Three corners of a laboratory machine's welded frame need an upright: left front, left rear and right rear. Take the top of the base plate as zero. The upright is welded to that plate and carries the top frame, whose underside lies at 839.5 mm. The top frame's tubes are 30 mm wide, and their outer faces must be flush with the upright's.

Sheet skins 1.5 mm thick lie against the outer faces. M4 x 6 screws hold them, on the face's centre line at heights 10, 326 and 826 mm. The rear corners carry skins on two faces, the left front one on its left face only.

A transport strap that lies right over an upright presses it with 2 kN. The air is dry, with traces of acid. We need 240 a year, preferably all alike.

The load is small, so the screws and the welds choose the section. A 30 x 30 x 4 box tube in S235 is flush with the top frame and welds to it directly. Its section of about 395 mm² sees 2,000 / 395 = 5 MPa.

The 4 mm wall is there for the threads. M4 has a pitch of 0.7, so a tapped wall gives more than five turns, and no nuts are needed inside a closed tube.

The tube is sawn to 839.5 mm, then drilled and tapped in a jig. Three holes lie in each of two neighbouring faces. Turned by 90°, the same piece fits a left or a right corner, so one jig and one drawing serve all three places. At the left front one row stays empty, which costs less than a second variant. Powder coat after welding keeps the acid traces off; the threads are plugged for it, as the coat would clog an M4.

The model, in build123d:

```python
"""Post."""

from functools import cache, wraps
from math import dist
from build123d import *

HEIGHT = 925
SKIN = 1.5
FOOT_H = 8
PAD_T = 15
PLINTH_H = 25
PLINTH_Z = FOOT_H + PAD_T
BASE_Z, BASE_T = PLINTH_Z + PLINTH_H, 6
FLOOR_Z = BASE_Z + BASE_T
TUBE, TUBE_WALL, TUBE_R = 30, 4, 5
TOP_Z = HEIGHT - SKIN
RING_Z = TOP_Z - TUBE
SKIN_SCREW_Z = (64, 380, 880)
LEFT = (-1, 0, 0)
RIGHT = (1, 0, 0)
FRONT = (0, -1, 0)
BACK = (0, 1, 0)
UP = (0, 0, 1)
CUT = Mode.SUBTRACT


def about(size, middle=0):
    return (middle - size / 2, middle + size / 2)


def on_x(x, points):
    return [(x, y, z) for y, z in points]


def on_y(y, points):
    return [(x, y, z) for x, z in points]


def corners(u, v, r=0):
    return [(u[0], v[0], r), (u[1], v[0], r), (u[1], v[1], r), (u[0], v[1], r)]


def outline(plane, points):
    """A closed sketch through (u, v) or (u, v, corner radius)."""
    with BuildSketch(plane) as sketch:
        Polygon(*[p[:2] for p in points], align=None)
        for r in {p[2] for p in points if len(p) > 2 and p[2]}:
            fillet([v for v in sketch.vertices() if any(p[2:] == (r,) and dist((v.X, v.Y), p[:2]) < 1e-6 for p in points)], r)
    return sketch.sketch


def prism(axis, span, points, mode=Mode.ADD):
    """Extrudes an outline along X (y, z), Y (x, z) or Z (x, y)."""
    plane, way = {"X": (Plane.YZ.offset(span[0]), RIGHT), "Y": (Plane.XZ.offset(-span[0]), BACK), "Z": (Plane.XY.offset(span[0]), UP)}[axis]
    extrude(outline(plane, points), amount=span[1] - span[0], dir=way, mode=mode)


def box_tube(axis, span, u, v, wall=TUBE_WALL, r=TUBE_R):
    prism(axis, span, corners(u, v, r))
    prism(axis, span, corners((u[0] + wall, u[1] - wall), (v[0] + wall, v[1] - wall), r - wall), CUT)


def rods(points, way, d, length, mode=Mode.ADD):
    with Locations(*[Plane(p, z_dir=way) for p in points]):
        Cylinder(d / 2, length, align=(Align.CENTER, Align.CENTER, Align.MIN), mode=mode)


def holes(points, way, d, depth):
    rods(points, way, d, depth, CUT)


def piece(make):
    """Builds a piece once, and labels it with its name."""
    @cache
    @wraps(make)
    def labelled():
        part = make()
        part.label = make.__name__[5:].replace("_", " ").capitalize()
        return part
    return labelled


@piece
def make_post():
    heights = [(0, z - FLOOR_Z) for z in SKIN_SCREW_Z]
    with BuildPart() as post:
        box_tube("Z", (0, RING_Z - FLOOR_Z), about(TUBE), about(TUBE))
        holes(on_x(TUBE / 2, heights), LEFT, 4, TUBE_WALL)
        holes(on_y(TUBE / 2, heights), FRONT, 4, TUBE_WALL)
    return post.part


result = make_post()
```
